- The rear wall of a welded housing for electronics on a pond boat. A radio hangs on its inside.
- Datum: the wall's lower edge, on the top of a power box, and the centreline.
- Two end plates, 289 to each side, set its profile. Their rear edges pass through 37 aft and 112 up, 40 forward and 163 up, and 35 aft and 316 up.
- Their shoulders fall from 316 up at 224 out to 259 up at 289 out, with both corners bent to an inside radius of 24.
- A camera head of about 6 kg rests in the top. Its underside is 286 up; its flanks are 120.5 from the centreline there and 129 at the top.
- Radio: 0.3 kg, foot 4 thick, two 4.5 holes 150 apart, centred 218 up on the front face. It is fitted from the front, with no access from behind.
- Hosed down from outside; 200 needed a year.

Since the radio can only be reached from the front and the outside must stay tight, I don't want screws through this wall. It gets two 4 mm holes, 150 apart, for M4 studs that are pressed in before welding and fill their holes. The radio then slides on and takes two nuts.

The profile changes direction twice. Three separate strips would mean two long welds across the back; one 2 mm sheet with two bends follows the end plates and leaves welds only at its edges. The bends also stiffen it over 578 mm. I use 5052-H32 because it folds and welds well, and powder coat the finished weldment.

A notch in the upper edge takes the head. Its floor lies 0.1 mm under the head's underside, so the head practically rests on it, and the flanks have about half a millimetre for the weld.

The model, in build123d:

```python
"""Bridge back, in the boat's coordinates: x to port from the centreline, y aft, z up. The wall's lower edge, the brief's datum, lies at y = -215, z = 608.7."""

import math
from build123d import *

UP = (0, 0, 1)
AFT = (0, 1, 0)
PORT = (1, 0, 0)
HANDS = (1, -1)  # port, starboard
SHEET = 2
BRIDGE_X, BRIDGE_TOP, BRIDGE_BEVEL, BRIDGE_RAKE, SHOULDER_RADIUS = 289, 925, (224, 868), 0.49, 24
BRIDGE_BACK = -180
BRIDGE_LEDGE = [(-255, 772), (-178, 721), (-215, 608.7)]
HEAD_BELT = 969
HEAD_FLOOR = 897
HEAD_X = 140
HEAD_FLOOR_X = 119
RADIO_BOLTS = 150
RADIO_Z = 827


def at(x, y, z, way=UP, across=None):
    """A place whose z points along way."""
    return Location(Plane((x, y, z), x_dir=across, z_dir=way))


def each(frames, places):
    return [frame * place for frame in frames for place in places]


def rear_y(z):
    return BRIDGE_BACK - BRIDGE_RAKE * (BRIDGE_TOP - z)


def cheek_x(z):
    """The head's lower flank."""
    return HEAD_FLOOR_X + (HEAD_X - HEAD_FLOOR_X) * (z - HEAD_FLOOR) / (HEAD_BELT - HEAD_FLOOR)


RADIO_PLACE = at(0, rear_y(RADIO_Z), RADIO_Z, (0, -1, BRIDGE_RAKE), PORT)


def pair(span):
    return [Pos(hand * span / 2, 0) for hand in HANDS]


RADIO_FIXINGS = each([RADIO_PLACE], pair(RADIO_BOLTS))
TOP = (Align.CENTER, Align.CENTER, Align.MAX)
CORNER_GAP = 0.25


def outline(corners, inset=0):
    """A polygon of (u, v) or (u, v, corner radius), drawn inset inside those corners."""
    with BuildSketch(mode=Mode.PRIVATE) as sketch:
        points = [corner[:2] for corner in corners]
        turning = sum(a[0] * b[1] - a[1] * b[0] for a, b in zip(points, points[1:] + points[:1]))
        Polygon(*(points if turning > 0 else points[::-1]), align=None)
        for u, v, *radius in corners:
            if any(radius):
                fillet(sketch.vertices().sort_by_distance((u, v, 0))[0], radius[0])
        if inset:
            offset(amount=-inset)
    return sketch.sketch


def holes(places, diameter, depth=None):
    """Holes in the part being built: to a depth below each place, or through a sheet that lies at it."""
    with Locations(*places):
        Cylinder(diameter / 2, depth or 14, align=TOP if depth else Align.CENTER, mode=Mode.SUBTRACT)


def across(points):
    """An outline that is symmetric about the centre plane, from its port half."""
    return [*points, *[(-x, *rest) for x, *rest in reversed(points)]]


def strip(stations):
    """The facets of a strip through stations (half width, y, z), symmetric about the centre plane."""
    return [across([a, b]) for a, b in zip(stations, stations[1:])]


def in_plane(plane, point):
    return tuple(plane.to_local_coords(point))[:2]


def folded(facets, thickness, outward, radii=None, raked=False):
    """Bent sheet. Facets are polygons of (x, y, z) or (x, y, z, corner radius) on one face of the sheet, and the metal
    lies on the side of the first that outward names. Each later facet shares an edge with an earlier one: that is
    its bend, with an inside radius of one thickness unless radii gives another for the facet's number.
    A bend ends square, or if raked follows the edges of its two facets."""
    corners = [[Vector(point[:3]) for point in facet] for facet in facets]
    sides = [list(zip(points, points[1:] + points[:1])) for points in corners]
    winding = [sum((a.cross(b) for a, b in edges), Vector()).normalized() for edges in sides]
    normals, bends = [winding[0] * math.copysign(1, winding[0].dot(Vector(outward)))], []
    for child in range(1, len(facets)):
        parent, a, b, same = next((k, a, b, a == c) for k in range(child) for a, b in sides[k] for c, d in sides[child] if (a, b) in ((c, d), (d, c)))
        normals.append(winding[child] * (winding[parent].dot(normals[parent]) * (-1 if same else 1)))
        along = (b - a).normalized()
        into = {parent: winding[parent].cross(along), child: winding[child].cross(along) * (1 if same else -1)}
        radius = (radii or {}).get(child, thickness)
        arm = radius + thickness if into[child].dot(normals[parent]) > 0 else -radius
        angle = normals[parent].get_angle(normals[child])
        bends.append((parent, child, a, b, along, into, arm, angle, abs(arm) * math.tan(math.radians(angle / 2))))
    flats = []
    for k, facet in enumerate(facets):
        plane = Plane(corners[k][0], z_dir=normals[k])
        with BuildSketch(plane, mode=Mode.PRIVATE) as flat:
            add(outline([(*in_plane(plane, p), *point[3:]) for p, point in zip(corners[k], facet)]))
            for a, b in sides[k]:  # room for each bend, and a gap where two flanges close a corner
                setback = next((bend[-1] for bend in bends if (a, b) in (bend[2:4], bend[3:1:-1])), CORNER_GAP)
                if sum((a, b) in edges or (b, a) in edges for edges in sides) == 2:
                    along = (b - a).normalized() * 4 * setback
                    inward = winding[k].cross(along).normalized()
                    add(outline([in_plane(plane, p) for p in (a - along - inward, b + along - inward, b + along + inward * setback, a - along + inward * setback)]), mode=Mode.SUBTRACT)
            for corner in corners[k]:  # a round relief where two bends meet
                setbacks = [bend[-1] for bend in bends if corner in bend[2:4]]
                if len(setbacks) > 1:
                    with Locations(in_plane(plane, corner)):
                        Circle(1.5 * max(setbacks) + thickness / 2, mode=Mode.SUBTRACT)
        flats.append(flat.sketch.face())
    with BuildPart(mode=Mode.PRIVATE) as sheet:
        for flat, normal in zip(flats, normals):
            extrude(flat, amount=thickness, dir=normal)
        for parent, child, a, _, along, into, arm, angle, setback in bends:
            spans = [[(Vector(v) - a).dot(along) for v in flats[k].vertices() if abs((Vector(v) - a).dot(into[k]) - setback) < 1e-4] for k in into]
            reach = (min(map(min, spans)) - thickness, max(map(max, spans)) + thickness) if raked else (max(map(min, spans)), min(map(max, spans)))
            start, end = (a + into[parent] * setback + along * s for s in reach)
            metal = normals[parent] * thickness
            bend = revolve(Face(Wire.make_polygon([start, end, end + metal, start + metal])), Axis(start + normals[parent] * arm, normals[parent].cross(normals[child])), angle,
                           mode=Mode.PRIVATE)
            for pick, inward in ((min, along), (max, -along)) if raked else ():
                near, far = (a + into[k] * setback + along * pick(span) for k, span in zip(into, spans))
                square = (far - near).cross(normals[parent] + normals[child])
                bend = bend.split(Plane(near, z_dir=square * square.dot(inward)))
            add(bend)
    return sheet.part


def saddle(y_at, drop):
    """The port half of a cross plate's upper edge, from the notch that the head sits in to the shoulder."""
    floor, clear = HEAD_FLOOR - SHEET - drop, SHEET + 0.5
    return [(x, y_at(z), z, radius) for x, z, radius in ((cheek_x(floor) + clear, floor, 0), (cheek_x(BRIDGE_TOP) + clear, BRIDGE_TOP, 0),
                                                         (BRIDGE_BEVEL[0], BRIDGE_TOP, SHOULDER_RADIUS), (BRIDGE_X, BRIDGE_BEVEL[1], SHOULDER_RADIUS + 3))]


LEDGE = [(rear_y(BRIDGE_LEDGE[0][1]), BRIDGE_LEDGE[0][1]), *BRIDGE_LEDGE[1:]]

stations = [(BRIDGE_X, y, z) for y, z in LEDGE]
with BuildPart() as back:
    add(folded([across([*saddle(rear_y, 0.1), stations[0]]), *strip(stations)], SHEET, AFT))
    holes(RADIO_FIXINGS, 4)

result = back.part
```
